A robot backs into a hollow in its dock. This part is the hollow's lower wall, and it hides a mains motor and circuit boards. Datum: the dock's centre on the floor; y back, z up, in mm.

The face toward the robot is an arc of radius 270.7 with its apex at y −36.5, out to x ±134. It stands on the dock's base at z 9.8 and ends at z 87, where a 2 mm window is glued on behind the same arc. The base has screw bosses, top z 16, at (±62, −35.5) and (±100, −47), for 2.9 screws.

A rubber dust port, x ±22 and up to z 34, passes through; so do two charging tongues, 6 wide, at x ±43.9, z 72 to 80.5. The duct is in place before the wall is lowered. The robot can push with 34 N. Flame class V-0. 300,000 a year.

Mains parts behind the wall call for V-0, and ABS V0 gives it without the price of a PC blend. The part is injection moulded.

The wall is 3.6 mm thick at its foot and tapers to about 2.1 mm at the top, because both faces have 0.55° of draft. Six upright ribs, at x ±30, ±81 and ±118, back it against the robot's push. They rise 10 mm above the wall, so the window's lower edge has something to be glued to.

The dust port's gap is a notch that is open at the bottom. The wall can thus be lowered over the finished duct, with 0.9 mm to spare on each side. Two windows, 10.8 mm wide, let the charging tongues through and leave 2.4 mm a side for their movement. Four ears on the back take the screws, out of the robot's way.

The part in FreeCAD (millimetres):

```python
"""Bay wall."""

import math
import FreeCAD as App
import Part
from FreeCAD import Vector

DRAFT = 1.0
SIDES = (1, -1)  # the robot's left and right
LARGE = dict(d=2.9, length=9.5, head=5.5, high=2.4, pilot=2.3, clear=3.4, boss=6.2)  # thread-forming screw 2.9 x 9.5
CONTACT_ANGLE = 15
TUNNEL = (-20, 20, 14.3, 32)
DOCK_Y = 202.5
DOCK_DRAFT = 0.55  # the upright walls lean in by this
CHEEK_END = (134, -72)
BAY_APEX = -36.5
BAY_SEAM = 87
BASE_TOP = 9.8
BAY_SCREW_X = (-100, -62, 62, 100)
BAY_RIBS = (30, 81, 118)
TONGUE_Z = (72, 80.5)
DOCK_BOSS_Z = 16

BAY_SAG = BAY_APEX - CHEEK_END[1]
BAY_R = (CHEEK_END[0] ** 2 + BAY_SAG ** 2) / (2 * BAY_SAG)


def outline(*corners):
    """A wire through corners (x, y), or (x, y, radius) where a corner is round."""
    points, spans, edges = [Vector(c[0], c[1], 0) for c in corners], [], []
    for i, (corner, p) in enumerate(zip(corners, points)):
        if len(corner) < 3 or not corner[2]:
            spans.append((p,))
            continue
        a = (points[i - 1] - p).normalize()
        b = (points[(i + 1) % len(points)] - p).normalize()
        half, r = a.getAngle(b) / 2, corner[2]
        middle = (a + b).normalize()
        spans.append((p + a * (r / math.tan(half)), p + middle * (r / math.sin(half) - r), p + b * (r / math.tan(half))))
    for span, following in zip(spans, spans[1:] + spans[:1]):
        if len(span) == 3:
            edges.append(Part.Arc(*span).toShape())
        if (span[-1] - following[0]).Length > 1e-6:
            edges.append(Part.LineSegment(span[-1], following[0]).toShape())
    return Part.Wire(edges)


def block(x0, x1, y0, y1, r=0):
    return outline((x0, y0, r), (x1, y0, r), (x1, y1, r), (x0, y1, r))


def grown(box, by):
    return box[0] - by, box[1] + by, box[2] - by, box[3] + by


def slot(p, q, wide):
    """The face of a slot from p to q."""
    p, q = Vector(p[0], p[1], 0), Vector(q[0], q[1], 0)
    way = (q - p).normalize()
    end = way * (wide / 2)
    side = Vector(-end.y, end.x, 0)
    return Part.Face(Part.Wire([
        Part.Arc(p + side, p - end, p - side).toShape(),
        Part.LineSegment(p - side, q - side).toShape(),
        Part.Arc(q - side, q + end, q + side).toShape(),
        Part.LineSegment(q + side, p + side).toShape(),
    ]))


def pull_block(x0, x1, y0, y1, a, b, draft=DRAFT, r=0):
    """A block from z = a, where it has its size, to b; it narrows by the draft."""
    by = abs(b - a) * math.tan(math.radians(draft))
    start = block(x0, x1, y0, y1, r).translated(Vector(0, 0, a))
    end = block(x0 + by, x1 - by, y0 + by, y1 - by, r - by if r else 0).translated(Vector(0, 0, b))
    return Part.makeLoft([start, end], True, True)


def upright(shape):
    """Stands a shape drawn in (x, y) up in (x, z); its z becomes -y."""
    return shape.rotated(Vector(0, 0, 0), Vector(1, 0, 0), 90)


def contact_angle(side):
    """Where a charging contact lies. The feed is on the robot's left, in the robot and in the dock."""
    return 180 - side * CONTACT_ANGLE


def bay_disc(more, z0, z1):
    """The hollow that the robot's back stands in."""
    return Part.makeCylinder(BAY_R + more, z1 - z0, Vector(0, BAY_APEX - BAY_R, z0))


def bay_y(x, more=0):
    return BAY_APEX - BAY_R + math.sqrt((BAY_R + more) ** 2 - x * x)


def bay_screws():
    return [(x, bay_y(x, 8)) for x in BAY_SCREW_X]


def bay_band(z0, z1, root):
    """A curved wall along the bay."""
    x = CHEEK_END[0] + 2
    by = (z1 - z0) * math.tan(math.radians(DOCK_DRAFT))
    centre = Vector(0, BAY_APEX - BAY_R, z0)
    outer = Part.makeCone(BAY_R + root, BAY_R + root - by, z1 - z0, centre)
    inner = Part.makeCone(BAY_R, BAY_R + by, z1 - z0, centre)
    return outer.cut(inner).common(pull_block(-x, x, CHEEK_END[1] + 0.2, 0, z0, z1, DOCK_DRAFT))


def port_notch():
    x0, x1, _, z1 = grown(TUNNEL, 2.9)
    return outline((x0 - 0.4, 0), (x1 + 0.4, 0), (x1, z1, 3), (x0, z1, 3))


def contact_window(side, to):
    x = (DOCK_Y + BAY_APEX + 3.5) * math.sin(math.radians(contact_angle(side)))
    return upright(pull_block(x - 5.4, x + 5.4, TONGUE_Z[0] - 2, TONGUE_Z[1] + 1.2, 42, -to, -DRAFT, 1))


wall = bay_band(BASE_TOP, BAY_SEAM, 3.6)

bosses = []
for x, y in bay_screws():
    boss = slot((x, y), (x * 0.98, y - 4.4), 7.4).translated(Vector(0, 0, DOCK_BOSS_Z)).extrude(Vector(0, 0, 2.4))
    bosses.append(boss.cut(bay_disc(2, 0, 30)))

# Ribs stiffen the wall, and rise behind the window's glued edge
ribs = []
for x in [s * x for s in SIDES for x in BAY_RIBS]:
    rib = pull_block(x - 1.4, x + 1.4, bay_y(x, 1.5), bay_y(x) + 12, BASE_TOP, BAY_SEAM + 10, DOCK_DRAFT)
    ribs.append(rib.cut(bay_disc(3.2, BAY_SEAM, BAY_SEAM + 11)))

wall = wall.multiFuse(bosses + ribs).removeSplitter()

notch = upright(Part.Face(port_notch()).extrude(Vector(0, 0, 20))).translated(Vector(0, -25, 0))
holes = [Part.makeCylinder(LARGE["clear"] / 2, 10, Vector(x, y, 10)) for x, y in bay_screws()]
windows = [contact_window(s, -25) for s in SIDES]
for tool in [notch] + holes + windows:
    wall = wall.cut(tool)

result = wall.removeSplitter()
Part.show(result)
```
